- Keeps a toy rover's wheel at its distance from the wooden plate that carries the axle.
- Datum: the plate's outer face. The wheel's hub ends 5.5 mm away, in a ring 2.5 mm inside and 4.4 mm outside.
- The axle between them is 2.0 mm across. Its knurled end, 2.1 mm, has to pass through freely at assembly.
- The axle should float about 0.5 mm each way, so that nothing binds if the wood swells.
- Side loads are a few newtons at most, from a hand pushing the rover sideways; up to 375 rpm.
- Four per rover, 80,000 a year, very cheap.

The gap is 5.5 mm and the float 0.5, so the collar is 5 mm long. It is a plain spacer and needs no grip. A 2.3 mm bore slips over the 2.1 mm knurl with 0.2 mm to spare, and children can drop it on.

It is 4.5 mm across at one end and tapers by 1° a side to 4.3 at the other, about the size of the hub's ring. The taper lets it leave the mould, which parts at the wide end. Both ends of the bore have 0.3 mm lead-ins, so either end finds the axle and it works either way round.

PP is cheap and slides quietly on wood. At 80,000 a year moulding costs less than cutting tube and deburring it.

The model, in CadQuery:

```python
"""Collar."""

import cadquery as cq

COLLAR_D, COLLAR_L, COLLAR_BORE = 4.5, 5, 2.3  # a spacer that slips over the knurl
DRAFT = 1
BORE_LEAD = 0.3

result = (
    cq.Workplane("XY")
    .circle(COLLAR_D / 2)
    .extrude(COLLAR_L, taper=DRAFT)
    .faces(">Z")
    .workplane()
    .hole(COLLAR_BORE)
    .edges("%CIRCLE")
    .edges(cq.selectors.RadiusNthSelector(0))
    .chamfer(BORE_LEAD)
)
```
